The lower half of a sound unit in a toy's belly. Sizes in mm from the centre of its underside, x forward, z up.

- Two AAA cells (10.5 × 44.5 at most) lie along x at y = −4.5 and −16.5, z = 7.3. They go in from below, and need 51.3 of length with contacts and spring.
- Their door hooks over the floor at x = −27.8. Its M2 nut sits at (31.5, −10.5).
- Board: two 2.2 screws at (±23.5, 14.5), underside at z = 9.7. Its switch lever points down at (−8, 17.5).
- Socket, 11.9 × 4.8, in the rear wall (x = −40) at y = 11, z = 13.7.
- Upper half: 80 × 56 outline at z = 14; 2.2 screws at (±32.5, ±20.5).
- A sewn loop of 10 × 0.8 webbing comes off the rear by hand, and may carry 6 N.
- Mould opens along z only. 10,000 a year.

ABS, injection moulded, takes tapping screws and gives one piece for all these seats. The outer walls are 2 mm thick. The cell bay is sunk from below with 1.5 mm walls, which part it from the board's room. The door's tab needs an opening of 8.4 × 1.8 mm at the foot of the rear end wall, so that room isn't closed when the door is off. Saddles hold the cells, and ribs at the bay's ends trap the contacts, whose tags pass up through slots in its roof.

The one-way mould settles the rear wall. The socket's notch is open at the joint, and the webbing's lug lies just under it, so neither needs a slide. The lug's bar is split by a 1.2 mm gap, through which the 0.8 mm webbing is worked edgewise. Each arm is 4.9 mm long and 3.5 × 4 mm thick. With 3 N at its tip, the 3.5 mm neck that joins it to the wall sees 3 × 6.65 / 8.17 + 3 / 14 = 2.66 MPa.

The door's nut drops into a hexagon from above. The switch lever stands in a dish 2.8 mm deep, safe from knocks. A lip 1.5 mm high locates the upper half.

CAD program (CadQuery, mm):

```python
"""Lower housing."""

import math
import cadquery as cq

ANCHOR_W = 10
CASE_L = 80
CASE_W = 56
CASE_R = 9
CASE_EDGE = 3
WALL, THIN_WALL, DRAFT, RIB_DRAFT = 2, 1.5, 1.5, 0.6
JOINT_Z = 14
LIP_H = 1.5
LIP_T = 0.9
CASE_SCREWS = [(x * 32.5, y * 20.5) for x in (1, -1) for y in (1, -1)]
BOSS_D = 4.8
PILOT_D = 1.7
PILOT_L = 8.5
TAPPING_D = 2.2
CELL_D, CELL_L, CELL_PITCH, CELL_Z = 10.3, 44.3, 12, 7.3  # IEC LR03 (AAA), at most 10.5 x 44.5
CONTACT_T, CONTACT_SLOT, CONTACT_RIB = 0.3, 0.45, 0.9
DIMPLE_H = 0.8
SPRING_FITTED = 5.6
BAY_Y, BAY_W, BAY_H, SADDLE_X, SADDLE_T = -10.5, 23.2, 12.8, 12, 1
BAY_L = CELL_L + SPRING_FITTED + DIMPLE_H + 2 * CONTACT_T
DOOR_T, DOOR_PLAY, BAY_FILLET = 1.8, 0.2, 0.8
NAIL_NOTCH_L, NAIL_NOTCH_W = 8, 0.8  # beside the door: a fingernail lifts it there, and the stub of its gate has room
CONTACT_Z = DOOR_T + DOOR_PLAY
TERMINAL_Y = CELL_PITCH / 2
TAG_SLOT = 3
TAB_W = 8
TAB_T = 1.5
TAB_Z = WALL + 0.15
TAB_EDGE = BAY_L / 2 + THIN_WALL + 0.65  # the floor's edge, over which the door's tab hooks
DOOR_SCREW_X = 31.5
DOOR_NECK_W = 16
DOOR_EAR_D = 7
DOOR_EAR_H = 3.5
DOOR_SCREW_D = 2
NUT_AF, NUT_H, NUT_PLAY, NUT_Z = 4, 1.6, 0.15, DOOR_EAR_H + THIN_WALL  # ISO 4032 M2, in a hexagon behind the housing's floor
NUT_BOSS_Z = NUT_Z + NUT_H + NUT_PLAY
BOARD_T = 1.6
BOARD_AT = (0, 14.5, 9.7)
BOARD_HOLES = [(-23.5, 0), (23.5, 0)]
SWITCH_AT, DISH_L, DISH_W, DISH_DEPTH = (-8, 3), 16, 11, 2.8  # the switch's x, y on the board, and the dish round its lever
PH_PITCH = 2
PH_SIDE_H = 4.8
PH_SIDE_FRONT = 6.25
SOCKETS = {"cells": (16, 6, 2), "speaker": (5, 6, 2), "sensors": (PH_SIDE_FRONT - CASE_L / 2, -3.5, 5)}  # on the board: x, y, ways (JST PH)
WINDOW_W, WINDOW_PLAY = (SOCKETS["sensors"][2] + 0.95) * PH_PITCH, 0.15
SWITCH_TRAVEL = 2
SWITCH_LEVER_X = 2
SWITCH_LEVER_Y = 1.5
LEAD_Y, LEAD_Z = BOARD_AT[1] + SOCKETS["sensors"][1], BOARD_AT[2] + BOARD_T + PH_SIDE_H / 2  # the sensor plug's axis
LUG_Y, LUG_T, LUG_SLOT, LUG_BAR, LUG_GAP = -8, 4, 2, 3.5, 1.2  # the tape's loop is worked edgewise through the gap in the bar
LUG_SLOT_X = -CASE_L / 2 - 0.2 - LUG_SLOT / 2
ON_FLOOR = (True, True, False)


def rounded(length, width, radius):
    """A rectangle with round corners."""
    return cq.Sketch().rect(length, width).vertices().fillet(radius)


def half_case(height, inset):
    """Half of the housing's outside, or of the room in it, from its rim on z = JOINT_Z to a height above or below."""
    return (
        cq.Workplane("XY", origin=(0, 0, JOINT_Z))
        .placeSketch(rounded(CASE_L - 2 * inset, CASE_W - 2 * inset, CASE_R - inset))
        .extrude(height - math.copysign(inset, height), taper=DRAFT)
        .edges(">Z" if height > 0 else "<Z")
        .fillet(CASE_EDGE - inset)
    )


def block(at, length, width, low, high, radius=0.0):
    """A drafted block that has its sizes at high, and widens toward low."""
    grow = 2 * (high - low) * math.tan(math.radians(RIB_DRAFT))
    plane = cq.Workplane("XY", origin=(*at, low))
    if radius:
        profile = plane.placeSketch(rounded(length + grow, width + grow, radius + grow / 2))
    else:
        profile = plane.rect(length + grow, width + grow)
    return profile.extrude(high - low, taper=RIB_DRAFT)


def peg(at, d, root, tip):
    """A drafted boss or cored hole that is d across at its tip."""
    height = abs(tip - root)
    return cq.Solid.makeCone(
        d / 2 + height * math.tan(math.radians(RIB_DRAFT)), d / 2, height, cq.Vector(*at, root), cq.Vector(0, 0, tip - root)
    )


def on_board(at):
    return BOARD_AT[0] + at[0], BOARD_AT[1] + at[1]


def door_neck(grow, height):
    """The wedge from the cell door to its ear."""
    half = [(BAY_L / 2 - 1, DOOR_NECK_W / 2 + grow), (DOOR_SCREW_X, DOOR_EAR_D / 2 - 0.3 + grow)]
    points = [(x, BAY_Y - y) for x, y in half] + [(x, BAY_Y + y) for x, y in half[::-1]]
    return cq.Workplane("XY").polyline(points).close().extrude(height)


def base_room():
    """The room in the lower housing, over the cell bay, the door screw's pocket and the switch's dish."""
    room = half_case(-JOINT_Z, WALL).cut(
        block((0, BAY_Y), BAY_L + 2 * THIN_WALL, BAY_W + 2 * THIN_WALL, 0, BAY_H + THIN_WALL, THIN_WALL)
    )
    bay_foot = room.faces("<Z").val().innerWires()[0].Edges()
    return (
        room.newObject(bay_foot)
        .fillet(BAY_FILLET)
        .cut(block((DOOR_SCREW_X + 1, BAY_Y), 12, DOOR_EAR_D + 2 * (DOOR_PLAY + THIN_WALL), 0, DOOR_EAR_H + THIN_WALL))
        .cut(door_neck(DOOR_PLAY + 1.4 * THIN_WALL, DOOR_T + 0.1 + THIN_WALL))
        .cut(block(on_board(SWITCH_AT), DISH_L + 2 * THIN_WALL, DISH_W + 2 * THIN_WALL, 0, DISH_DEPTH + THIN_WALL, 3))
    )


def base_pockets():
    """All that is sunk into the lower housing from below."""
    ear_w, top = DOOR_EAR_D + 2 * DOOR_PLAY, BAY_H + THIN_WALL
    # rounded along the cells, and square at the ends, where the contacts lie flat
    bay = block((0, BAY_Y), BAY_L, BAY_W, 0, BAY_H).faces(">Z").edges("|X").fillet(BAY_FILLET)
    tag_slots = [
        cq.Workplane("XY", origin=(side * (BAY_L - CONTACT_SLOT) / 2, BAY_Y + y, BAY_H - 1)).box(
            CONTACT_SLOT, TAG_SLOT, top - BAY_H + 1, centered=ON_FLOOR
        )
        for side, y in ((1, TERMINAL_Y), (1, -TERMINAL_Y), (-1, 0))
    ]
    return [
        bay,
        block((0, BAY_Y - BAY_W / 2), NAIL_NOTCH_L, 2 * NAIL_NOTCH_W, 0, DOOR_T - 0.3),
        block((-TAB_EDGE + 1.5, BAY_Y), 3, TAB_W + 2 * DOOR_PLAY, 0, TAB_Z + TAB_T + DOOR_PLAY),
        door_neck(1.4 * DOOR_PLAY, DOOR_T + 0.1),
        peg((DOOR_SCREW_X, BAY_Y), ear_w, 0, DOOR_EAR_H),
        peg((DOOR_SCREW_X, BAY_Y), DOOR_SCREW_D + 0.3, DOOR_EAR_H, NUT_Z),
        *tag_slots,
        block(on_board(SWITCH_AT), DISH_L, DISH_W, 0, DISH_DEPTH, 1.5),
        cq.Workplane("XY", origin=(*on_board(SWITCH_AT), 0)).box(
            SWITCH_LEVER_X + SWITCH_TRAVEL + 1, SWITCH_LEVER_Y + 1, DISH_DEPTH + THIN_WALL, centered=ON_FLOOR
        ),
    ]


def window(side):
    """The notch for the sensor socket, in the rear wall of the lower housing (-1) or the upper one (1)."""
    far, near = LEAD_Z + side * (PH_SIDE_H / 2 + WINDOW_PLAY), JOINT_Z - side * LIP_H
    notch = block((-CASE_L / 2, LEAD_Y), 6, WINDOW_W + 2 * WINDOW_PLAY, *sorted((far, near)))
    return notch if side > 0 else notch.mirror("XY", (0, 0, (far + near) / 2))


base = (
    half_case(-JOINT_Z, 0)
    .cut(base_room())
    .union(block((0, BAY_Y), BAY_L + 2 * THIN_WALL, BAY_W + 2 * THIN_WALL, BAY_H, BAY_H + THIN_WALL, THIN_WALL))
)

# the lip that locates the upper housing
rim = cq.Workplane("XY", origin=(0, 0, JOINT_Z))
lip = rim.placeSketch(
    rounded(CASE_L - 2 * (WALL - LIP_T), CASE_W - 2 * (WALL - LIP_T), CASE_R - WALL + LIP_T)
).extrude(LIP_H)
lip_room = rim.placeSketch(rounded(CASE_L - 2 * WALL, CASE_W - 2 * WALL, CASE_R - WALL)).extrude(LIP_H)
base = base.union(lip.cut(lip_room))

# the lug for the anchor tape
lug_l = LUG_BAR + LUG_SLOT + 1.8
lug = (
    cq.Workplane("XY", origin=(LUG_SLOT_X - LUG_SLOT / 2 - LUG_BAR + lug_l / 2, LUG_Y, JOINT_Z))
    .placeSketch(rounded(lug_l, ANCHOR_W + 1 + 2 * LUG_BAR, 1))
    .extrude(-LUG_T, taper=RIB_DRAFT)
)
base = (
    base.union(lug)
    .cut(block((LUG_SLOT_X, LUG_Y), LUG_SLOT, ANCHOR_W + 1, JOINT_Z - LUG_T, JOINT_Z))
    .cut(block((LUG_SLOT_X - LUG_BAR, LUG_Y), 2 * LUG_BAR, LUG_GAP, JOINT_Z - LUG_T, JOINT_Z))
    .cut(window(-1))
)

for at, top in [*((at, JOINT_Z + LIP_H) for at in CASE_SCREWS), *((on_board(at), BOARD_AT[2]) for at in BOARD_HOLES)]:
    base = (
        base.union(peg(at, BOSS_D, WALL, top))
        .cut(peg(at, PILOT_D, top, top - PILOT_L))
        .cut(cq.Solid.makeCone(PILOT_D / 2, TAPPING_D / 2 + 0.1, 0.6, cq.Vector(*at, top - 0.6), cq.Vector(0, 0, 1)))
    )

# the door nut's boss
nut_mouth = NUT_AF + NUT_PLAY + 2 * (NUT_BOSS_Z - NUT_Z) * math.tan(math.radians(DRAFT))
nut = (
    cq.Workplane("XY", origin=(DOOR_SCREW_X, BAY_Y, NUT_BOSS_Z))
    .polygon(6, nut_mouth / math.cos(math.pi / 6))
    .extrude(NUT_Z - NUT_BOSS_Z, taper=DRAFT)
)
base = base.union(block((DOOR_SCREW_X - 1, BAY_Y), 9, NUT_AF + 2 * THIN_WALL, DOOR_EAR_H, NUT_BOSS_Z, 1.5)).cut(nut)

for pocket in base_pockets():
    base = base.cut(pocket)

# ribs that keep the contacts, and one between the cells that backs the door
rib_x = BAY_L / 2 - CONTACT_SLOT - CONTACT_RIB / 2 - 0.1
ribs = [((end * rib_x, BAY_Y + side * BAY_W / 2), CONTACT_RIB, 2.4) for end in (1, -1) for side in (1, -1)]
ribs += [((rib_x, BAY_Y), CONTACT_RIB, 3.2), ((BAY_L / 2 - 0.3, BAY_Y), 1.4, 0.9)]
for at, length, width in [*ribs, ((0, BAY_Y), 2 * SADDLE_X, SADDLE_T)]:
    rib = block(at, length, width, CONTACT_Z, BAY_H + 0.1)
    base = base.union(rib.mirror("XY", (0, 0, (CONTACT_Z + BAY_H + 0.1) / 2)))

# saddles for the cells
cells = (
    cq.Workplane("YZ")
    .pushPoints([(BAY_Y + side * CELL_PITCH / 2, CELL_Z) for side in (1, -1)])
    .circle(CELL_D / 2 + 0.15)
    .extrude(CELL_L / 2, both=True)
)
for x in (-SADDLE_X, SADDLE_X):
    saddle = (
        cq.Workplane("YZ", origin=(x, BAY_Y, BAY_H - 1.4))
        .rect(BAY_W + 1, 3)
        .extrude(SADDLE_T / 2, both=True)
        .cut(cells)
    )
    base = base.union(saddle)

result = base
```
